Please design the support for one side of a pump box that sits across a welded beam. Each lifter has two, facing each other, so 600 a year.

Datum: the beam's top face and its centre plane. The beam is 80 mm wide with a 5 mm wall. The box weighs about 12 kg and is 330 mm wide along the beam and 300 mm deep across it. Its underside may sit up to 10 mm above the beam. Two screw heads of the pump's mounts stand over the beam and reach 4.9 mm below that underside; they must not touch the beam. Two M6 screws enter each side wall, 70 mm either side of the centre plane and 24 mm above the box's underside. A 6 mm packer, 40 mm high at its top edge, fills the gap between wall and support.

The frame isn't machined after welding, so expect the supports to be up to 3 mm out across the beam. Rubber feet under the box start 124 mm from the centre plane.

Each support has to carry the box from below and give its screws an upright face, so it is an angle: 46 x 46 mm, laser cut from 6 mm S235 and bent once. That thickness still welds well to the beam's 5 mm wall.

The lower leg lies on the beam and puts the box 6 mm above it, so the pump's screw heads clear the beam by 1.1 mm. Plate of 5 mm, like the beam's wall, would leave them only 0.1 mm of air, less than the plate's thickness can vary, so they could touch the beam and lift the box off the leg. With the 6 mm packer in place, the leg reaches 34 mm under the box. The upright leg ends 40 mm above the box's underside, level with the packer.

At 220 mm the angle carries both screws with metal to spare and stops 14 mm short of the rubber feet. The screw holes are slots, 13 x 7 mm, lying across the beam and centred 30 mm above it. An M6 screw can shift 3.5 mm either way in them, which covers the welding error. They need little height, because the box rests on the lower leg.

The part in FreeCAD (millimetres):

```python
"""Cradle."""

import math

import FreeCAD as App
import Part
from FreeCAD import Vector

CRADLE, CRADLE_T, CRADLE_L, CRADLE_SCREW_Y, CRADLE_SCREW_Z = 46, 6, 220, 70, 24  # the thickness keeps the pump's screw heads off the beam
CRADLE_SLOT = (13, 7)  # takes up the error of welding


def bent_section(size, thickness, y):
    """The section of sheet bent on a radius of one thickness, with two equal legs."""
    centre = 2 * thickness
    outer = centre - 2 * thickness * math.sqrt(0.5)
    inner = centre - thickness * math.sqrt(0.5)
    a, b = Vector(0, y, size), Vector(0, y, centre)
    c, d = Vector(centre, y, 0), Vector(size, y, 0)
    e, f = Vector(size, y, thickness), Vector(centre, y, thickness)
    g, h = Vector(thickness, y, centre), Vector(thickness, y, size)
    return Part.Face(Part.Wire([
        Part.LineSegment(a, b).toShape(),
        Part.Arc(b, Vector(outer, y, outer), c).toShape(),
        Part.LineSegment(c, d).toShape(),
        Part.LineSegment(d, e).toShape(),
        Part.LineSegment(e, f).toShape(),
        Part.Arc(f, Vector(inner, y, inner), g).toShape(),
        Part.LineSegment(g, h).toShape(),
        Part.LineSegment(h, a).toShape(),
    ]))


def slot(y, z, length, width, depth):
    """A slot along Y, cut from the plane x = 0 along +X."""
    r = width / 2
    half = length / 2 - r
    a, b = Vector(0, y - half, z - r), Vector(0, y + half, z - r)
    c, d = Vector(0, y + half, z + r), Vector(0, y - half, z + r)
    profile = Part.Wire([
        Part.LineSegment(a, b).toShape(),
        Part.Arc(b, Vector(0, y + length / 2, z), c).toShape(),
        Part.LineSegment(c, d).toShape(),
        Part.Arc(d, Vector(0, y - length / 2, z), a).toShape(),
    ])
    return Part.Face(profile).extrude(Vector(depth, 0, 0))


cradle = bent_section(CRADLE, CRADLE_T, -CRADLE_L / 2).extrude(Vector(0, CRADLE_L, 0))
for s in (-1, 1):
    cradle = cradle.cut(slot(s * CRADLE_SCREW_Y, CRADLE_T + CRADLE_SCREW_Z, *CRADLE_SLOT, CRADLE_T))

result = cradle
Part.show(result)
```
